A toy robot's head is turned by hand, 30 degrees each way, and must stay on when the toy is lifted by it. This part joins head to torso and passes eight wires of 0.7 mm.

Datum: the torso's top face, z up, y forward, on the neck's axis. Torso and helmet are each two shells that close round the neck from front and rear.

- Torso: a wall from z = -1.8 to 0 with a hexagonal opening, 13.1 mm across flats; below it a shelf at z = -4.65.
- Helmet: a chin wall from z = 0.5 to 2.3 with a round hole of 11.25 mm. Behind the axis, two ribs with faces at x = ±7.3 begin at y = -6.5, and reach up to z = 5.7.
- A rubber ring, 11 mm inside with 1.5 mm cord, lies on the chin wall and gives the friction.

A child may press on the head with 50 N. We make 100,000 a year.

Both shells close round the neck, so flanges can hold it without screws. It is one ABS moulding, parted along its axis, with a slide for the bore.

A hexagon of 13 mm across flats keys it in the torso. Beneath it an 18 mm flange is trapped between the torso's wall and shelf. The hexagon ends at z = 0.5, where the chin rests on it. A 50 N push on about 47 mm² of contact is only 1.1 MPa.

Above, the helmet turns on an 11 mm tube. A 15 mm flange starts at z = 3.6 and leaves the ring a 1.3 mm gap, which squeezes its 1.5 mm cord. The same flange carries the robot when it is lifted by the head.

A lug on this flange points to the rear and reaches 10.5 mm from the axis. It meets the helmet's ribs after 30 degrees, before the wires can be wound up. The bore is 7.4 mm at its narrow end, which leaves the tube a 1.8 mm wall.

The part in build123d (millimetres):

```python
"""Neck. Keyed in the torso by its hexagon; the helmet turns on the round above it, as far as the lug lets it. Here z counts from the ears' axis, 24.5 mm above the torso's top face."""

import math
from build123d import *

WALL = 1.8
DRAFT = 0.7  # of bosses, ribs and bores, degrees
PLAY = 0.25
SQUEEZED = 1.2
HIP_Z = 140
HEAD_Z = 246
BROW = ((-24, 0), (-23.6, 10), (-22.4, 20), (-10, 25), (6, 25), (19.5, 19.5), (27.5, 10), (28.7, 0))
TORSO_ROWS = (  # height over the hip, half width, then flank, facet, edge and crown of the back and of the chest
    (-13, 9, (3, 6, 6.5, 7.5), (3, 6, 6.5, 7.5)),
    (-9.5, 15, (8, 11, 12, 13.5), (7, 11, 10.5, 12)),
    (-2.5, 17.3, (15.5, 13.8, 18, 18.8), (10, 13, 14, 15.5)),
    (15.5, 17.3, (15, 13.8, 17.5, 18.5), (11, 13.5, 15.5, 17.5)),
    (17.3, 25.3, (12, 19, 16.3, 18.3), (10, 19, 15, 17.5)),
    (22, 25, (10, 19, 15, 17.3), (9, 19, 15.5, 18.5)),
    (28, 30.2, (10, 21, 16.5, 19), (10, 22, 17, 21)),
    (37, 33, (11, 23, 19, 21.7), (11, 25, 19, 23)),
    (49, 36.3, (11, 27, 20, 23.3), (11, 29, 18.5, 24)),
    (65, 31.1, (11, 25, 19, 22), (10, 25, 17, 22)),
    (78.5, 26.7, (8, 20.5, 14, 16.5), (7, 21, 11.5, 15)),
    (81.5, 19.5, (7, 15, 11.5, 13.5), (6, 15.5, 9.5, 11.5)))
TORSO_TOP = TORSO_ROWS[-1][0]
CHIN_Z = BROW[0][0]
NECK_D, NECK_BORE, NECK_FLANGE_D, NECK_FLANGE, NECK_AF = 11, 7.4, 15, 2.1, 13
NECK_LUG_R = 10.5
NECK_LUG = 28


def mitres(outline):
    """For each corner of a polygon, the step that moves both its sides in by 1."""
    points = [Vector(p[0], p[1]) for p in map(tuple, outline)]
    sides = list(zip(points, points[1:] + points[:1]))
    normals = [Vector(0, 0, math.copysign(1, sum(p.cross(q).Z for p, q in sides))).cross(b - a).normalized() for a, b in sides]
    return [(m + n) / (1 + m.dot(n)) for m, n in zip(normals[-1:] + normals, normals)]


def plane(axis, at=0):
    """The sketch plane square to an axis, with the two other axes in their usual order: (y, z), (x, z) or (x, y)."""
    return {"X": Plane.YZ.offset(at), "Y": Plane.XZ.offset(-at), "Z": Plane.XY.offset(at)}[axis]


def point(axis, at, along):
    return plane(axis, along).from_local_coords(at)


def box(a0, a1, b0, b1):
    return (a0, b0), (a1, b0), (a1, b1), (a0, b1)


def inset(outline, by):
    """A polygon with each side moved in by so much."""
    return [tuple(Vector(p) + way * by)[:2] for p, way in zip(outline, mitres(outline))]


def prism(axis, outline, start, end, draft=0.0, radius=0.0):
    """A polygon, its corners rounded, extruded along an axis; it narrows toward the end by the draft, in degrees."""
    narrow, wires = abs(end - start) * math.tan(math.radians(draft)), []
    for along, corners in ((start, outline), (end, inset(outline, narrow))):
        wire = Wire.make_polygon([Vector(p) for p in corners])
        if radius:
            wire = Face(wire).fillet_2d(radius, wire.vertices()).outer_wire()
        wires.append(plane(axis, along).from_local_coords(wire))
    return Solid.make_loft(wires, ruled=True) if draft else Solid.extrude(Face(wires[0]), point(axis, (0, 0), end) - point(axis, (0, 0), start))


def turned(axis, at, profile):
    """A profile of (radius, along) revolved about an axis through a point."""
    across = plane(axis).x_dir
    face = Face(Wire.make_polygon([point(axis, at, along) + across * r for r, along in profile]))
    return Solid.revolve(face, 360, Axis(point(axis, at, 0), plane(axis).z_dir)).rotate(Axis(point(axis, at, 0), plane(axis).z_dir), 37)


def pin(axis, at, d, start, end, draft=DRAFT, tip=0.0):
    """A round boss or core pin, d across at its end and wider toward its start; tip: a chamfer at the end, or a flare if negative."""
    root, way = d / 2 + abs(end - start) * math.tan(math.radians(draft)), math.copysign(1, end - start)
    nose = [(d / 2, end - way * abs(tip)), (d / 2 - tip, end)] if tip else [(d / 2, end)]
    return turned(axis, at, [(0, start), (root, start), *nose, (0, end)])


def polar(radius, angle, centre=(0, 0)):
    return centre[0] + radius * math.cos(math.radians(angle)), centre[1] + radius * math.sin(math.radians(angle))


NECK_FOOT = HIP_Z + TORSO_TOP - WALL - 2 * PLAY - HEAD_Z  # top of the neck's lower flange, from the ears' axis


def neck_key(play=0.0):
    return tuple(polar((NECK_AF + play) / math.sqrt(3), 60 * k) for k in range(6))


NECK_TOP = CHIN_Z + WALL + 0.1 + SQUEEZED  # underside of the neck's upper flange

floor, tube, flange = NECK_FOOT, NECK_D / 2, NECK_FLANGE_D / 2
with BuildPart() as neck:
    with BuildSketch(Plane.XZ):
        Polygon((0, floor - NECK_FLANGE - 0.3), (flange + 1.5, floor - NECK_FLANGE), (flange + 1.5, floor - 0.12), (tube, floor), (tube, NECK_TOP), (flange, NECK_TOP + 0.08),
                (flange, NECK_TOP + NECK_FLANGE - 0.3), (0, NECK_TOP + NECK_FLANGE), align=None)
    revolve(axis=Axis.Z)
    half, tip = polar(NECK_LUG_R, NECK_LUG / 2 - 90)
    add([prism("Z", neck_key(), floor - 0.5, CHIN_Z), prism("Y", box(-half - 0.1, half + 0.1, NECK_TOP + 0.02, NECK_TOP + NECK_FLANGE - 0.22), -tube + 0.5, tip, 1)])
    add(pin("Z", (0, 0), NECK_BORE, floor - NECK_FLANGE - 1, NECK_TOP + NECK_FLANGE + 1), mode=Mode.SUBTRACT)

result = neck.part
```
